Close the front of the electrical box on a patient lift. Sizes are from the box's centreline and up from its bottom deck.

- Posts, 20 mm wide, at ±306, with M4 rivet nuts at 27, 192 and 357. Side panels end at ±317.5. Deck welds lie at 0 and 384.
- A fixed mast stands 2 mm ahead of the posts, so the part goes in sideways through that slot.
- On both sides a drive passes through: its motor and rod sweep 191 to 281 across and 240 to 331 high, the arm beside it 232 to 294 across and 276 to 336 high. Cables enter under the motor, over a clip-on edge trim 112 mm long. Their stick-on clip, 22 × 16, sits at 206 across, 205 high.
- A smoked pane, 115 × 162, is glued behind at ±224.5, 90 high, for a view of the fuses and the contactor.

It carries only the cables' pull, a few newtons. 200 a year.

The 2 mm slot behind the mast decides the form: a flat sheet of 1.5 mm passes, a folded edge wouldn't. 5052 aluminium is light and takes paint, and one laser cut makes the outline and every opening.

The sheet is 635 mm wide, to cover the edges of the side panels, and 378 high, which leaves 3 mm to the weld at each deck. Six 5.5 mm holes give the M4 screws room for the welded posts' errors.

Each drive opening runs from 160 mm across and from 205 to 357 high. Its outer edge is stepped. Below 264 it stops at 284, 3 mm outside the motor; above, it goes out to 296, 2 mm past the arm. So the outer edge stays close to what passes at that height. The sill lies 35 mm under the motor, for the trim, the cables and a finger.

The pane openings are 95 × 142, which leaves 10 mm of lap for glue. Between them and the sill, 44 mm of plain sheet takes the clip. All window corners have a 3 mm radius.

Fingers set the height of the drive openings. The drive rocks about 15 mm up and down there as the leg moves, and fingers need 25 mm (ISO 13854), under the motor above the cables too, which lie 7 mm thick on the trim. An opening from 226 to 338 would pass the drive, but the gap over the trim would close to 12 mm, and the gap over the rod to 7. With the sill at 205 and 2 mm of trim on it, 240 - 205 - 2 - 7 = 26 mm stays free between cables and motor. With the top edge at 357, 357 - 331 = 26 mm stays free over the rod. At 205 high the clip would lie on the trim, so the cables' designer is asked to set it 22 mm lower, at 183.

The arm's sleeve, just ahead of the opening, can still crush a finger: it closes to about 6 mm over the rod, and this panel can't cure that. It needs a guard of its own, which is asked of the arm's designer and isn't drawn yet.

The model, in CadQuery:

```python
"""Front panel. x runs across from the box's centreline, y up from the bottom deck, z forward from the posts.

The heights in BOX_Z, LOW_WINDOW and KNEE_Z are from the floor.
"""

import math
import cadquery as cq

SHEET = 1.5
BOX_X = 317.5
BOX_Z = (610, 1000)
DECK_T = 3
BOX_POST = 20
BOX_POST_X = BOX_X - SHEET - BOX_POST / 2
BOX_H = BOX_Z[1] - BOX_Z[0] - 2 * DECK_T
PANEL_SCREWS = (27, 192, 357)
PANEL_GAP = 3  # clear of the welds at the decks
LOW_WINDOW = ((177, 272), (632, 774))
KNEE_Z = 500
THIGH = 445
HIP_ANGLE = 33
HIP_Z = KNEE_Z + THIGH * math.cos(math.radians(HIP_ANGLE))
JOINT_SPAN = 42
THIGH_X, HIP_WIDTHS = 214, (380, 480)  # inner face of the thigh plate
WIDTH_RANGE = tuple(w / 2 - THIGH_X for w in HIP_WIDTHS)
HIP_FACE = THIGH_X
ARM_PLATE_X = HIP_FACE + JOINT_SPAN
CLEAR = {3: 3.4, 4: 4.5, 5: 5.5, 6: 6.6, 8: 9, 12: 13}

BOX_FLOOR = BOX_Z[0] + DECK_T
ROD_WINDOW = ((160, BOX_POST_X - BOX_POST / 2), (HIP_Z - 55, HIP_Z + 97))  # leaves a finger 25 mm under the motor and over the rod (ISO 13854)

(x0, x1), (z0, z1) = ROD_WINDOW
step_x, step_z = ARM_PLATE_X + WIDTH_RANGE[1] + 2, HIP_Z + 4

panel = (
    cq.Workplane("XY", origin=(0, BOX_H / 2, 0))
    .rect(2 * BOX_X, BOX_H - 2 * PANEL_GAP)
    .extrude(SHEET)
    .edges("|Z")
    .fillet(2)
    .faces(">Z")
    .workplane(origin=(0, 0, SHEET))
    .pushPoints([(side * BOX_POST_X, z) for side in (1, -1) for z in PANEL_SCREWS])
    .hole(CLEAR[4] + 1)
)

rod = [(x0, z0), (step_x, z0), (step_x, step_z), (x1, step_z), (x1, z1), (x0, z1)]
low = [(LOW_WINDOW[0][a], LOW_WINDOW[1][b]) for a, b in ((0, 0), (1, 0), (1, 1), (0, 1))]
for window in (rod, low):
    opening = (
        cq.Workplane("XY")
        .polyline([(x, z - BOX_FLOOR) for x, z in window])
        .close()
        .extrude(SHEET)
        .edges("|Z")
        .fillet(3)
    )
    panel = panel.cut(opening).cut(opening.mirror("YZ"))

result = panel
```
